Half of a sprung hinge, fixed to a solar panel that unfolds by 180 degrees in space. There are four to a craft, so eight a year.

Datum: pin axis at mid-hinge; x into the panel, y toward its cell face, z along the pin.
- Panel: back at y = 2.1, cell face at y = 3.3. Notch 24.6 long, to x = 4.1. Two 3.3 mm holes at x = 4.65, z = ±20.75.
- Cells: edge at x = 4.65. Cropped corners, or the margin beyond the last cell, leave a radius of 3.5 mm free round each hole.
- Other half: knuckles at |z| = 8.4 to 10.5; opened, its stop face lies at x = 0.
- Pin 2 mm, slipped in. Spring and arbor: 4.2 mm outside, 12.2 mm long, with a leg bearing at y = 2.1.

Folded, a wall stands 0.95 mm from the cell face. At one hinge in four, glide tape 0.08 mm thick lies on that wall, opposite one of the two holes and part of the edge between them. The spring gives 9 N mm folded and 2 N mm open. The stop takes about 0.017 J, and launch puts 6 N on the hinge.

Glass cells fill the panel almost to its edge, so the only places for fasteners are the cropped cell corners and the margin beyond the last cell. I put an ear of 2.6 mm radius at each hole and join the two by a strip that ends at x = 4.3, just short of the cells. Strip and ears are 0.8 mm thick, which leaves 0.15 mm to the wall when folded, and 0.07 mm where the glide tape lies.

That is too thin for a thread. Each ear therefore has a 3.2 mm spigot, 1.1 mm long, that stands in the panel's hole. An M1.6 thread runs through both, 1.9 mm in all, for a screw from the back. The spigots also locate the hinge and take the shear.

A block, 21 mm long, passes through the notch. Its face at x = 0 is the open stop, and its underside at y = 2.1 is the spring's bed. Two knuckles at |z| = 6.2 to 8.3 leave room for spring and arbor. Walls of 0.8 mm round the bore call for 7075, milled in one piece.

The part in CadQuery (millimetres):

```python
"""Wing outer tongue."""

import cadquery as cq

SIDES = (-1, 1)
LEAD_IN = 0.3
RUN = 0.03
HINGE_PIN, KNUCKLE_R, BED, HINGE_SPAN = 2, 1.85, 2.1, 21
TONGUE = (6.2, 8.3)
WING_T = 1.2
WING_OUTER = 2.1
CELL_PITCH = 41.5
WING_EAR_X = 4.65
WING_EAR_R = 2.6
WING_SPIGOT = (3.2, 1.1)
WING_PLATE, WING_NOTCH = (4.3, CELL_PITCH, 0.8), 3.8
EAR_THREAD = 1.6


def block(x, y, length):
    """A box between two levels of x and y, centred on z = 0."""
    return cq.Workplane("XY", origin=(x[0], y[0], 0)).box(
        x[1] - x[0], y[1] - y[0], length, centered=(False, False, True)
    )


offset = WING_OUTER
panel = WING_T
plate = WING_PLATE
notch = WING_NOTCH
knuckles = TONGUE

front = offset + panel
half = block((0, plate[0]), (front, front + plate[2]), plate[1])
half = half.union(block((0, notch), (BED, front), HINGE_SPAN))

# hinge knuckles
width = knuckles[1] - knuckles[0]
for s in SIDES:
    middle = s * (knuckles[0] + knuckles[1]) / 2
    knuckle = (
        cq.Workplane("XY", origin=(0, 0, middle - width / 2))
        .circle(KNUCKLE_R)
        .extrude(width)
        .union(block((0, KNUCKLE_R), (0, BED), width).translate((0, 0, middle)))
    )
    half = half.union(knuckle)

# reamed pin hole, with a lead-in at the top
pin_r = (HINGE_PIN + RUN) / 2
pin_hole = (
    cq.Workplane("XZ")
    .polyline([
        (0, -knuckles[1]),
        (pin_r, -knuckles[1]),
        (pin_r, knuckles[1] - LEAD_IN),
        (pin_r + LEAD_IN, knuckles[1]),
        (0, knuckles[1]),
    ])
    .close()
    .revolve(360, (0, 0), (0, 1))
)
half = half.cut(pin_hole)

# ears with tapped spigots
ears = [(WING_EAR_X, s * plate[1] / 2) for s in SIDES]
ear_plane = cq.Workplane("XZ", origin=(0, front, 0))
half = half.union(ear_plane.pushPoints(ears).circle(WING_EAR_R).extrude(-plate[2]))
half = half.union(ear_plane.pushPoints(ears).circle(WING_SPIGOT[0] / 2).extrude(WING_SPIGOT[1]))
half = half.cut(
    cq.Workplane("XZ", origin=(0, front + plate[2], 0))
    .pushPoints(ears)
    .circle(EAR_THREAD / 2)
    .extrude(plate[2] + WING_SPIGOT[1])
)

result = half
```
